Design the clear wall of a culture well that stands on a glass slide. Heights are from the glass, positions from the well's centre.

- Gasket: its back, 1.6 mm wide, seats at 1.4 mm, flush with a well edge of 46.5 x 19.9 mm. Its tongue, 0.9 wide and 0.55 deep, is centred 1 mm outside that edge.
- Clamp: four hooks, 10 mm wide at x = ±7.5, press down at 3.3 mm with 6.5 N each. They reach in to 11.9 mm from the centreline, and a 0.4 mm barb catches on a face at 12.6. Legs beside them, 5 mm wide at x = 0 and ±15, stand at 13.35 up to a height of 2.3 mm, then slope in to 11.9 at 3.8 mm.
- Guide walls: 26.6 mm apart, with an end wall at x = 26.4.
- Lid: ribs 23.7 mm apart at x = ±12 and 50.3 mm apart lengthwise; pads at (±12, ±11).

Hold 5 mL at least 5 mm below the rim, with the rim no higher than 13.5 mm. Contents are medium and brief ethanol, at 37 °C. It is irradiated and used once; 300,000 a year.

Clear, irradiated, wet only with medium and brief ethanol, and thrown away: that suits injection-moulded polystyrene. The wall is 1 mm thick at the rim, with 0.5 degree of draft, and the rim stands 11.8 mm above the glass. 5 mL is about 5.2 mm deep, so some 6.5 mm stays free.

The foot is a flange of 52.4 x 26.2 mm, about 0.2 mm clear of the guide walls. It hangs 0.5 mm off the glass, so the gasket takes the load and the foot only stops overtravel. A rebate 0.9 mm deep seats the gasket, and a groove 0.8 mm wide pinches its tongue.

On the flange's edges are four rails, 9.4 mm long and 0.6 mm proud. The hooks press on their tops, and the barbs catch behind their inner faces at 12.6 mm.

Two round ribs on each long side, 1.4 mm across, run up through the wall. They give ejector pins a seat and widen the rim under the lid's pads.

The model, in build123d:

```python
"""Chamber. z = 0 is the underside of its foot, 0.5 mm above the glass."""

from math import radians, tan
from build123d import *

DRAFT, WALL_DRAFT, LUG_DRAFT = 1, 0.5, 5
ROOT_R = 0.25
FLAP_L = 35
LEGS = 3
LEG_W = 5
RIM_L, RIM_W, RIM_R, CHAMBER_H, WALL = 49.6, 23, 2, 11.3, 1
WELL_L, WELL_W, WELL_R = 46.5, 19.9, 0.6  # 9.4 cm2 of growth area inside the gasket's tip
STEP_Z, STEP_H = 2.5, 0.5  # slope from the wall down to the well's edge
FLANGE_L, FLANGE_W, FLANGE_H, FLANGE_R, FLANGE_EDGE = 52.4, 26.2, 2.2, 2.5, 0.4
RIB_PITCH, RIB_D, RIB_OUT = 24, 1.4, 0.15
RAIL_W, RAIL_T, RAIL_H, RAIL_PLAY = 26.5, 0.65, 0.6, 0.3  # the barbs catch behind the rails
REBATE_W, LAND, GROOVE_W, GROOVE_H = 2, 0.6, 0.8, 0.7  # the gasket's seat, open to the well, and the groove in its roof
FOOT_GAP = 0.5  # outside the seal: the foot is only the overtravel stop
BEAD_H = 1.8
SQUEEZE = 0.4  # 22% of the bead, which takes about 26 N in all
REBATE_H = BEAD_H - SQUEEZE - FOOT_GAP
LEG_PITCH = (FLAP_L - LEG_W) / (LEGS - 1)
HOOK_L = LEG_PITCH - LEG_W


def down(z):
    """A sketch plane at height z that faces downward."""
    return Plane((0, 0, z), x_dir=(1, 0, 0), z_dir=(0, 0, -1))


def round_well(out):
    """Length, width and corner radius of the well's edge, moved outward."""
    return WELL_L + 2 * out, WELL_W + 2 * out, WELL_R + out


spread = (CHAMBER_H - FLANGE_H) * tan(radians(WALL_DRAFT))
with BuildPart() as chamber:
    # Flange and wall
    with BuildSketch():
        RectangleRounded(FLANGE_L, FLANGE_W, FLANGE_R)
    extrude(amount=FLANGE_H, taper=DRAFT)
    chamfer(chamber.edges().group_by(Axis.Z)[-1], FLANGE_EDGE)
    with BuildSketch(Plane.XY.offset(FLANGE_H)):
        RectangleRounded(RIM_L + 2 * spread, RIM_W + 2 * spread, RIM_R + spread)
    extrude(amount=CHAMBER_H - FLANGE_H, taper=WALL_DRAFT)
    fillet(chamber.faces().filter_by(Plane.XY).sort_by(Axis.Z)[1].inner_wires()[0].edges(), ROOT_R)
    # A rail under each hook; their ends locate the chamber between the legs
    with BuildSketch():
        with GridLocations(LEG_PITCH, RAIL_W - RAIL_T, LEGS - 1, 2):
            Rectangle(HOOK_L - 2 * RAIL_PLAY, RAIL_T)
    extrude(amount=FLANGE_H + RAIL_H, taper=WALL_DRAFT)
    # Well
    with BuildSketch(down(CHAMBER_H)):
        RectangleRounded(RIM_L - 2 * WALL, RIM_W - 2 * WALL, RIM_R - WALL)
    room = extrude(amount=CHAMBER_H - STEP_Z, taper=WALL_DRAFT, mode=Mode.SUBTRACT)
    extrude(room.faces().sort_by(Axis.Z)[0], amount=STEP_H, taper=45, mode=Mode.SUBTRACT)
    with BuildSketch(down(STEP_Z)):
        RectangleRounded(*round_well((STEP_Z - REBATE_H) * tan(radians(DRAFT))))
    extrude(amount=STEP_Z, taper=DRAFT, mode=Mode.SUBTRACT)
    # Round ribs
    with BuildSketch(Plane.XY.offset(FLANGE_H)):
        with GridLocations(RIB_PITCH, RIM_W + 2 * RIB_OUT - RIB_D, 2, 2):
            Circle(RIB_D / 2 + spread)
    extrude(amount=CHAMBER_H - FLANGE_H, taper=WALL_DRAFT)
    # Rebate for the gasket's bead, and groove for its tongue
    with BuildSketch():
        RectangleRounded(*round_well(REBATE_W))
    extrude(amount=REBATE_H, taper=LUG_DRAFT, mode=Mode.SUBTRACT)
    with BuildSketch(Plane.XY.offset(REBATE_H)):
        RectangleRounded(*round_well(LAND + GROOVE_W))
        RectangleRounded(*round_well(LAND), mode=Mode.SUBTRACT)
    extrude(amount=GROOVE_H, taper=DRAFT, mode=Mode.SUBTRACT)
    fillet(chamber.edges(Select.LAST).group_by(Axis.Z)[-1], ROOT_R)

result = chamber.part
```
